One removable plate above an incubator's ceiling carries blower, heater and sensors. Datum: the blower shaft; x to the right, y to the back, in mm.

- Lifts out upward through an opening x −108 to 283, y −209 to 162.
- Twelve M4 ceiling nuts, 5 high, stand on the outline of a grid: x −90, 28.3, 146.7, 265; y −191, −79.3, 32.3, 144. A foam gasket, 6.4 thick when free, lies between.
- Motor 1.4 kg, on a 20 high spacer that holds the shaft's seal and an O-ring against the plate: four M4 screws on a 60 circle, at 45°; shaft 8.
- Heater at (160, −12): M4 screws at y ±60 from there, 10 mm ceramic terminal posts at ±15.
- Threads M20×1: (45, −156), (220, −156). M10×1: (130, −156), (103, −71), (215, −12). M8×1: (−50, −156), (−10, −156).
- M12 cable gland with nut: (195, 119). Earth stud M4: (230, 84).
- 200 Pa, 60 °C, condensation.
- 400 a year.

Blower, heater and air sensors hang on this plate, so it is one flat piece that comes out from above with its load. It measures 375 × 355 mm, 8 mm less than the opening on every side.

The thickness is 4 mm. The sensors and hose fittings screw straight into it, and their 1 mm pitch then gets four turns of thread, with no welded bosses. The plate also carries the 1.4 kg motor and 200 Pa × 0.133 m² = 27 N of air pressure.

Twelve 5 mm screw holes lie 10 mm from the edge, at most 118 mm apart, to press the gasket evenly. The 5 mm nuts stop the plate when the foam is squeezed by 1.4 mm.

The shaft passes an 11 mm hole with 1.5 mm to spare all round. The same size leaves 0.5 mm round each heater terminal.

Stainless 304 suits the humid side and can be earthed. The plate is laser-cut, which needs no tool at 400 a year, then drilled, tapped and passivated.

The model, in build123d:

```python
"""Blower plate. The origin is the middle of the cabinet's front face, at the floor, with z up; the brief's datum, the blower shaft, stands at FAN_AT."""

from build123d import *

UP, DOWN, FRONT, BACK, LEFT, RIGHT = (0, 0, 1), (0, 0, -1), (0, -1, 0), (0, 1, 0), (-1, 0, 0), (1, 0, 0)
CUT, HANDS = Mode.SUBTRACT, (-1, 1)
CLEAR = 5
DEPTH = 737
HEIGHT = 2032
UNDER = 72
SKIN = 1.2
REAR = DEPTH - SKIN
BASE_T = 3
DECK_T, DECK_TOP = 2, 1922  # component mount
LINER_Z = (125, 1870)
DOOR_W = 916
DOOR_Y = -35
RAIL_VOID = (3, 19.5)
DOOR_EARTH_Z = 1600
HEAD_Z = (1807, 2014)
FAN_AT = (95, 511)
WELL_X = (-5, 370)
WELL_Y = (310, 665)
PLATE_T = 4
PLATE_GAP = 5
PLATE_RIM = 10
PLATE_TOP = LINER_Z[1] + PLATE_GAP + PLATE_T
MOTOR_PCD = 60
HEATER_AT = (255, 499)
TAPPED = {"CO2 sensor": (140, 355, 20), "Thermistor": (45, 355, 8), "Limit probe": (85, 355, 8), "Sample barb": (225, 355, 10), "Vent filter": (315, 355, 20),
          "Gas barb": (198, 440, 10), "Thermostat": (310, 499, 10), "Outlet gland": (290, 630, 12)}  # x, y, thread


def seats(out, points):
    """Places whose z axis points out of the work, as a screw's does."""
    return [Plane(p, x_dir=BACK if out[0] else RIGHT, z_dir=out).location for p in points]


def ring(centre, d, count, start=0):
    return [centre * place for place in PolarLocations(d / 2, count, start).local_locations]


EARTHS = [(piece, seats(way, [at])[0], wall) for piece, way, at, wall in [  # earth studs, from the far face of each piece
    ("Component mount", UP, (435, 650, DECK_TOP - DECK_T), DECK_T), ("Hinge stile", LEFT, (DOOR_W / 2, DOOR_Y, DOOR_EARTH_Z), RAIL_VOID[0]),
    ("Header", UP, (270, -45, HEAD_Z[0]), SKIN), ("Component mount", UP, (-380, 610, DECK_TOP - DECK_T), DECK_T),
    ("Left side", FRONT, (-462, REAR, 2000), SKIN), ("Right side", FRONT, (462, REAR, 2000), SKIN),
    ("Back panel", FRONT, (-390, DEPTH, 1950), SKIN), ("Top cover", DOWN, (-330, 600, HEIGHT + SKIN), SKIN),
    ("Blower plate", UP, (325, 595, PLATE_TOP - PLATE_T), PLATE_T), ("Base", UP, (372, 660, UNDER), BASE_T), ("Upper rail", BACK, (270, 0, 1990), SKIN)]]
STUDS = [place for _, place, _ in EARTHS]
ON_PLATE = {name: Pos(x, y, PLATE_TOP) for name, (x, y, _) in TAPPED.items()}
PLATE_ROWS = [[a + PLATE_RIM + (b - a - 2 * PLATE_RIM) * k / 3 for k in range(4)] for a, b in (WELL_X, WELL_Y)]
PLATE_SCREWS = seats(UP, [(x, y, PLATE_TOP) for i, x in enumerate(PLATE_ROWS[0]) for k, y in enumerate(PLATE_ROWS[1]) if {i, k} & {0, 3}])
MOTOR_SCREWS = ring(seats(DOWN, [(*FAN_AT, PLATE_TOP - PLATE_T)])[0], MOTOR_PCD, 4, 45)
HEATER_SCREWS = seats(UP, [(HEATER_AT[0], HEATER_AT[1] + k * 60, PLATE_TOP) for k in HANDS])
HEATER_POSTS = seats(UP, [(HEATER_AT[0], HEATER_AT[1] + k * 15, PLATE_TOP) for k in HANDS])


def block(xs, ys, zs, mode=Mode.ADD):
    with Locations((min(xs), min(ys), min(zs))):
        Box(*(abs(b - a) for a, b in (xs, ys, zs)), align=Align.MIN, mode=mode)


def holes(places, d, reach=10, within=Location()):
    with Locations(*[within.inverse() * p for p in places]):
        Cylinder(d / 2, 2 * reach, mode=CUT)


with BuildPart() as p:
    block(WELL_X, WELL_Y, (PLATE_TOP - PLATE_T, PLATE_TOP))
    fillet(p.edges().filter_by(Axis.Z), 6)
    holes(PLATE_SCREWS + MOTOR_SCREWS + HEATER_SCREWS, CLEAR)
    holes(HEATER_POSTS + [Pos(*FAN_AT, PLATE_TOP)], 11)
    holes([STUDS[8]], 4)
    for name, (_, _, thread) in TAPPED.items():
        holes([ON_PLATE[name]], thread + 0.5 * (name == "Outlet gland"))

result = p.part
```
